Guides the tail of a sliding shaft, carries its spring and serves as the inward stop.

- Datum: a flat seat inside a sleeve, at the bottom of a 14.5 mm bore. A 12.0 mm hole runs on through the last 4 mm of the sleeve.
- A cap strikes the sleeve's outer end face and must touch nothing else there.
- A 7.8 mm hard-anodised aluminium rod slides through by 20 mm.
- A coil spring, 10.5 mm outside and 8.3 mm inside, presses on it with 26 to 39 N.
- The shaft's end, a flat ring of 11.6 to 13.8 mm, notched from outside to 12.9 mm by three 2.2 mm keyways, must be stopped 1.0 mm in front of the datum, with up to 200 N.
- The spring room must be able to breathe.
- Lint outside, little grease inside; 500 a year.

The rod needs a bearing that runs with little grease, and the shaft needs something softer than metal to land on. Acetal does both, turned from bar with the bore and seat cut in one chucking.

A flange 14 mm across and 1 mm thick puts the stop where it is asked. Shaft and seat squeeze it on the ring between 12 and 13.8 mm, of which the keyways leave 35 mm², so 200 N gives 5.7 MPa. The spring stands on the same flange and keeps the bush seated, so an 11.96 mm body can simply slip into the 12 mm hole, with no press or glue.

The body is 3.7 mm long in a 4 mm hole. It ends 0.3 mm inside the sleeve, and the cap strikes only metal. The 8 mm bore leaves 0.2 mm of play round the rod, which also lets the spring room breathe.

CAD program (FreeCAD, mm):

```python
"""Guide bush. A slip fit in the sleeve: the spring stands on its flange and keeps it seated, and the shaft lands on it."""

import FreeCAD as App
import Part
from FreeCAD import Vector

FIT = 0.04
LEAD_IN = 0.3
TAIL_D = 8
BUSH_D = 12
BUSH_L = 4
BUSH_FLANGE_D = 14
BUSH_FLANGE = 1


def bored(part, d, depth, z, edge=LEAD_IN):
    """A flat-bottomed hole with a lead-in, down from height z."""
    part = part.cut(Part.makeCylinder(d / 2, depth, Vector(0, 0, z - depth)))
    if edge:
        part = part.cut(Part.makeCone(d / 2, d / 2 + edge, edge, Vector(0, 0, z - edge)))
    return part


def circles(part, radius, z):
    """The circular edges of that radius at that height."""
    return [e for e in part.Edges if isinstance(e.Curve, Part.Circle)
            and abs(e.Curve.Radius - radius) < 1e-4 and abs(e.Curve.Center.z - z) < 1e-4]


r = (BUSH_D - FIT) / 2
flange = Part.makeCylinder(BUSH_FLANGE_D / 2, BUSH_FLANGE)
body = Part.makeCylinder(r, BUSH_L - LEAD_IN, Vector(0, 0, LEAD_IN - BUSH_L))
bush = flange.fuse(body).removeSplitter()
bush = bush.makeChamfer(LEAD_IN, circles(bush, r, LEAD_IN - BUSH_L))
bush = bored(bush, TAIL_D, BUSH_L + BUSH_FLANGE, BUSH_FLANGE)

result = bush
Part.show(result)
```
